The head of a robot's wrist swings ±125° about its bend axis (y) and carries the tool's reducer on x; both axes cross at zero. The bend reducer's 170 mm body and 226 mm flange bolt to it at y −90 with twelve M8 on 204 mm. The tool's reducer, 124 mm body 36 deep, bolts on at x 176 with eight M8 on 152 mm. Two gears, 108 mm across, turn about x 0 and x 104 between y 74 and 94, under a cover at y 98; the first one's 28 mm shaft comes in through a 52 mm lip seal at y 63.5 to 70.5. The second one's shaft has a 47 mm bearing at y 33 to 47 and drives the tool's reducer through two mitre gears, 43 mm across, whose axes cross at x 104. Between the sides lies the fixed neck, 96 mm thick, ending in a 104 mm barrel round y with a 144 mm flange at y −50 to −24. Torque peaks at 3,000 N m in bend and 1,500 in twist. Make 3,000 a year, grease-tight.

Two sides, a gear case and two reducer seats must hold their positions under 3,000 N m, so I make them one piece: ductile iron, sand-cast in a core pack and machined from three sides.

At the tool end the body is about 180 by 184 mm. Toward the neck it narrows to a wedge whose faces lean 54° from the centreline, almost parallel to the neck at full bend. They pass 52 mm from the bend axis, where the neck reaches 48. The nose begins at x 71, 19 mm clear of the barrel; a 152 mm relief leaves 4 mm round the barrel's flange.

The bend ring is 28 mm wide, room for M8 threads with metal on both sides. Each of the twelve screws carries 3,000 / (0.102 × 12) = 2.45 kN; tightened to 24 kN with a friction of 0.15 it holds 3.6.

The gear case is an oval with 15 mm walls and 3 mm of room round the teeth. Cored passages lead on to the twist reducer, so gears and reducer share grease. Their end at x 80 is 24 mm wide, which clears the mitre gears and leaves 5.5 mm of iron behind the wedge's faces. An end of 36 mm would leave only 2 mm, where a sand casting needs at least 4 to fill and stay grease-tight.

The part in build123d (millimetres):

```python
"""Wrist head."""

import math
from collections import namedtuple
from functools import cache
from build123d import *

STOCK = 3
LEAD_IN = 0.5
RING_PLAY = 0.01
PITCH = {4: 0.7, 5: 0.8, 6: 1, 8: 1.25, 10: 1.5, 12: 1.75, 16: 2, 20: 2.5, 24: 3}
MARK_D = 4  # two of these holes stand in line when an axis is at zero
PIPE_D = 115
BARREL_FLANGE_D = 144
BEND_D = 226
BEND_BODY_D = 170
BEND_RING_Y = (-90, -53)
HEAD_FACE = 176
HEAD_HALF = 92
SIDE_CASE_R = 72
SIDE_CASE_Y = (63, 98)
SIDE_CENTRES = 104
SIDE_SHAFT_D = 28
TWIST_BODY_D = 124
TWIST_DEPTH = 36
LIP_SEALS = dict(pipe=(PIPE_D, 140, 12), barrel=(SIDE_SHAFT_D, 47, 7), cheek=(SIDE_SHAFT_D, 52, 7), roll=(65, 85, 10), neck=(40, 68, 8))  # DIN 3760


def frame(at, z, x):
    return Location(Plane(at, x_dir=x, z_dir=z))


def along_x(x=0, y=0, z=0):
    return frame((x, y, z), (1, 0, 0), (0, 1, 0))


def along_y(y=0, x=0, z=0):
    return frame((x, y, z), (0, 1, 0), (1, 0, 0))


def up(z):
    return Pos(0, 0, z)


def spin(angle):
    return Rot(0, 0, angle)


def polar(r, angle):
    return r * math.cos(math.radians(angle)), r * math.sin(math.radians(angle))


def circle(count, d, start=0):
    return [polar(d / 2, start + 360 * k / count) for k in range(count)]


def spots(place, pattern):
    return [place * Pos(x, y) for x, y in pattern]


HERE, FLIP = Location(), Rot(180, 0, 0)
Drilled = namedtuple("Drilled", "place d depth tap thread ream", defaults=(0, 0, 0))  # place: the mouth, z out of the metal
Seat = namedtuple("Seat", "place d height cored fits lead", defaults=(0, False, LEAD_IN))  # a round machined face or bore; place: its floor; one that fits has a lead-in


def tapped(places, size, length, through=False, runout=3):
    return [Drilled(p, size - PITCH[size], length if through else length + runout * PITCH[size], size, length) for p in places]


def plain(places, d, depth):
    return [Drilled(p, d, depth) for p in places]


def grease_ways(places, depth=28):
    """M6, for a nipple or an outlet plug."""
    return [Drilled(p, 5, depth, 6, 8) for p in places]


def dowel_holes(places, d, depth, play=0):
    return [Drilled(p, d - (0.2 if d < 13 else 0.25), depth, ream=d + play) for p in places]


def zero_marks(*places):
    return plain(places, MARK_D, MARK_D)


def outline(points):
    """A face through (x, y) corners; a third number rounds that corner."""
    face = Face(Wire.make_polygon([p[:2] for p in points]))
    for x, y, *radius in points:
        if radius and radius[0]:
            face = face.fillet_2d(radius[0], [face.vertices().sort_by_distance((x, y, 0))[0]])
    return face if face.normal_at().Z > 0 else -face


def oblong(x0, x1, y0, y1, r=0):
    return [(x0, y0, r), (x1, y0, r), (x1, y1, r), (x0, y1, r)]


def rod(d, z0, z1, place=HERE):
    return place * Solid.make_cylinder(d / 2, z1 - z0, Plane((0, 0, z0)))


def slab(points, z0, z1, place=HERE, edge=0):
    """An outline drawn out from z0 to z1, with both rims rounded by edge."""
    solid = Solid.extrude(up(z0) * outline(points), (0, 0, z1 - z0))
    if edge:
        rims = solid.edges().group_by(Axis.Z)
        solid = solid.fillet(edge, rims[0] + rims[-1])
    return place * solid


def side_slab(points, y0, y1, edge=0):
    """The same for an (x, z) outline."""
    return slab(points, -y1, -y0, Location(Plane.XZ), edge)


def spun(points, place=HERE):
    """A solid of revolution through (diameter, z) corners."""
    return place * Solid.revolve(Plane.XZ * outline([(d / 2, *rest) for d, *rest in points]), 360, Axis.Z)


def cut(*solids):
    add(list(solids), mode=Mode.SUBTRACT)


def blend(radius):
    """Rounds the inside corners that the last feature made."""
    fillet(edges(Select.NEW), radius)


def drill(holes):
    """Drilled holes with their points; threads stand at the major diameter."""
    tools = []
    for h in holes:
        d = h.ream or h.d
        mouth = [(h.tap, 0), (h.tap, -h.thread), (d, -h.thread)] if h.tap else [(d, 0)]
        shank = [(d, -h.depth)] if h.depth > h.thread else []
        tools.append(spun([(0, 0), *mouth, *shank, (0, -h.depth - 0.3 * h.d)], h.place))
    cut(*tools)


def machine(seats):
    for seat in seats:
        d, top, lead = seat.d, seat.height, seat.lead
        if not seat.fits:
            cut(rod(d, 0, top, seat.place))
        elif top:
            cut(spun([(0, 0), (d, 0), (d, top - lead), (d + 2 * lead, top), (0, top)], seat.place))
        else:
            cut(spun([(0, -2 * lead), (d - 2 * lead, -2 * lead), (d + 2 * lead, 0), (0, 0)], seat.place))


BEND_CASE_BOLTS = circle(12, 204, 15)
TWIST_CASE_BOLTS = circle(8, 152, 22.5)
SIDE_COVER_SCREWS = [(SIDE_CENTRES / 2 + side * (SIDE_CENTRES / 2 + x), y) for side in (1, -1) for x, y in (polar(64, a) for a in (-90, -30, 30, 90))]
SIDE_COVER_DOWELS = [(SIDE_CENTRES / 2, y) for y in (-64, 64)]
BEND_RING, SIDE_FACE, TWIST_SEAT = along_y(BEND_RING_Y[0]) * FLIP, along_y(SIDE_CASE_Y[1]), along_x(HEAD_FACE)
HEAD_SEATS = [Seat(BEND_RING, BEND_D + 6, STOCK, BEND_BODY_D - 2 * STOCK), Seat(along_y(BEND_RING_Y[1] + 0.5) * FLIP, BEND_BODY_D, 37.5, BEND_BODY_D - 2 * STOCK, True),
              *[Seat(SIDE_FACE * Pos(x, 0), 2 * SIDE_CASE_R + 40, STOCK, 108) for x in (0, SIDE_CENTRES)],
              Seat(along_y(SIDE_CASE_Y[0] - 1), LIP_SEALS["cheek"][1], 9, 46, True), Seat(along_y(20, SIDE_CENTRES), 44, 51, 38), Seat(along_y(33, SIDE_CENTRES), 47 + RING_PLAY, 38, 44, True),
              Seat(TWIST_SEAT, 246, STOCK, TWIST_BODY_D - 2 * STOCK), Seat(TWIST_SEAT * up(-TWIST_DEPTH - 1), TWIST_BODY_D, TWIST_DEPTH + 1, TWIST_BODY_D - 2 * STOCK, True)]
HEAD_HOLES = [*tapped(spots(BEND_RING, BEND_CASE_BOLTS), 8, 17), *tapped(spots(SIDE_FACE, SIDE_COVER_SCREWS), 6, 12), *tapped(spots(TWIST_SEAT, TWIST_CASE_BOLTS), 8, 15),
              *dowel_holes(spots(SIDE_FACE, SIDE_COVER_DOWELS), 6, 11)]
HEAD_NIPPLE = along_y(BEND_RING_Y[0] + 2, 130) * FLIP  # feeds the last mitre pair and the twist reducer
HEAD_JIG_HOLES = grease_ways([HEAD_NIPPLE], 56) + zero_marks(Pos(0, SIDE_CASE_Y[0] + 6, SIDE_CASE_R), Pos(HEAD_FACE - 7, 0, HEAD_HALF))


def side_case_outline(r):
    return oblong(-r, SIDE_CENTRES + r, -r, r, r - 0.5)


@cache
def head_casting():
    half, face = HEAD_HALF, HEAD_FACE + STOCK
    with BuildPart() as head:
        # the wedge between the cheeks leaves the neck room to bend
        add(slab(oblong(BEND_RING_Y[0] + 2, half, -half, half, 34), 60, face, along_x()))
        add(side_slab([(71, -9, 6), (71, 9, 6), (134, half + 4, 20), (face + 5, half + 4), (face + 5, -half - 4), (134, -half - 4, 20)], -100, 100), mode=Mode.INTERSECT)
        add(spun([(0, BEND_RING_Y[0] - STOCK), (BEND_D, BEND_RING_Y[0] - STOCK), (BEND_D, -72, 3), (BEND_D - 8, -70), (BEND_D - 10, BEND_RING_Y[1], 6), (0, BEND_RING_Y[1])], along_y() * spin(180)))
        blend(3)
        add(side_slab(side_case_outline(SIDE_CASE_R), SIDE_CASE_Y[0], SIDE_CASE_Y[1] + STOCK))
        blend(5)
        cut(rod(BEND_BODY_D - 2 * STOCK, -100, BEND_RING_Y[1] + 0.5, along_y()), rod(BARREL_FLANGE_D + 8, -60, -20, along_y()))
        cut(side_slab(side_case_outline(SIDE_CASE_R - 15), SIDE_CASE_Y[0] + 8, 110), rod(46, 50, 80, along_y()), rod(38, 0, 80, along_y(0, SIDE_CENTRES)))
        floor = HEAD_FACE - TWIST_DEPTH - 1
        # the room's narrow end leaves 5.5 of iron behind the wedge's faces
        cut(spun([(0, 80), (24, 80), (58, 96), (72, floor), (TWIST_BODY_D - 2 * STOCK, floor), (TWIST_BODY_D - 2 * STOCK, face + 1), (0, face + 1)], along_x()))
        cut(rod(47, 0, 24, along_y(0, SIDE_CENTRES)))
    return head.part


casting = head_casting()
seats = HEAD_SEATS
holes = HEAD_HOLES + HEAD_JIG_HOLES

with BuildPart() as piece:
    add(casting)
    machine(seats)
    drill(holes)

result = piece.part
```
